- 300,000 a year are needed of the handle for a small T-shaped hand key, turned between thumb and finger.
- It passes through a 3.6 mm cross hole in a round shank of 6.2 mm. The hole is countersunk at 90 degrees to 4.9 mm at both mouths. Datum: the shank's axis.
- The shank is hardened and already finished when the handle is fitted, and can't be worked again.
- Torque is 3 N m in either direction, with thumb and finger pushing opposite ways at no more than 75 N each. No lasting bend.
- Once fitted, it must stay within 1.5 mm of centre and resist an end push of 200 N.
- The key's pocket is 60 mm long.
- Bare hands touch it, in dry workshops.

At 75 N the fingers must be 40 mm apart. I allow 45 mm and make the bar 53 mm long, inside the pocket. Round 3.4 mm wire passes the hole with 0.2 mm of play.

Since the shank can't be touched, the bar has to lock itself in. After fitting, a forked punch shaves both flanks on each side of the shank and raises ears 4.2 mm wide, too wide for the hole. The pinches start 3.6 mm from the middle, 0.5 mm clear of the shank for the punch, and let the bar slide 1.2 mm either way.

The notches leave 2.1 mm across the bar, with a section modulus of about 3.0 mm³. At 67 N and a 20 mm lever that gives about 450 MPa, too much for annealed wire. I use 42CrMo4 wire tempered to 28 to 32 HRC, which is strong enough and still pinches.

A header crops the wire and forms both ends, chamfered and slightly domed for the hand. Blackening comes before the pinch, so the pinched faces have only oil. The ears' hold needs a push test.

The model, in CadQuery:

```python
"""Cross bar. On each side of the shank a forked punch shaves both flanks and pushes the metal up into ears."""

import math

import cadquery as cq

BAR_D, BAR_L, BAR_CHAMFER, BAR_DOME = 3.4, 53, 0.4, 0.2
PINCH_L, PINCH_PITCH, PINCH_Z, PINCH_R = 2.8, 10, -0.3, 0.6
NOTCH_SPAN, EAR_SPAN = 2.1, 4.2  # across the bar; the ears hold the notches' metal
EAR_T, EAR_R = 1.1, 0.55


def bar_blank():
    """The cross bar before it is pinched: wire with chamfered, slightly domed ends."""
    end, r = BAR_L / 2, BAR_D / 2
    rim = r - BAR_CHAMFER
    dome_r = (rim**2 + BAR_DOME**2) / (2 * BAR_DOME)
    half_angle = math.asin(rim / dome_r) / 2
    mid_x = end - dome_r * (1 - math.cos(half_angle))
    mid_y = dome_r * math.sin(half_angle)
    return (
        cq.Workplane("XY")
        .moveTo(-end, 0)
        .threePointArc((-mid_x, mid_y), (-end + BAR_DOME, rim))
        .lineTo(-end + BAR_DOME + BAR_CHAMFER, r)
        .lineTo(end - BAR_DOME - BAR_CHAMFER, r)
        .lineTo(end - BAR_DOME, rim)
        .threePointArc((mid_x, mid_y), (end, 0))
        .close()
        .revolve(360, (0, 0, 0), (1, 0, 0))
    )


ears = (
    cq.Workplane("XY")
    .workplane(offset=PINCH_Z)
    .rarray(PINCH_PITCH, 1, 2, 1)
    .rect(PINCH_L, EAR_SPAN)
    .extrude(EAR_T)
    .edges("|Z")
    .fillet(PINCH_R)
    .faces(">Z")
    .edges()
    .fillet(EAR_R)
)
notches = (
    cq.Workplane("XY")
    .workplane(offset=PINCH_Z)
    .rarray(PINCH_PITCH, NOTCH_SPAN + BAR_D, 2, 2)
    .rect(PINCH_L, BAR_D)
    .extrude(-BAR_D / 2)
    .edges("|Z")
    .fillet(PINCH_R)
)
bar = bar_blank().cut(notches).union(ears)

result = bar
```
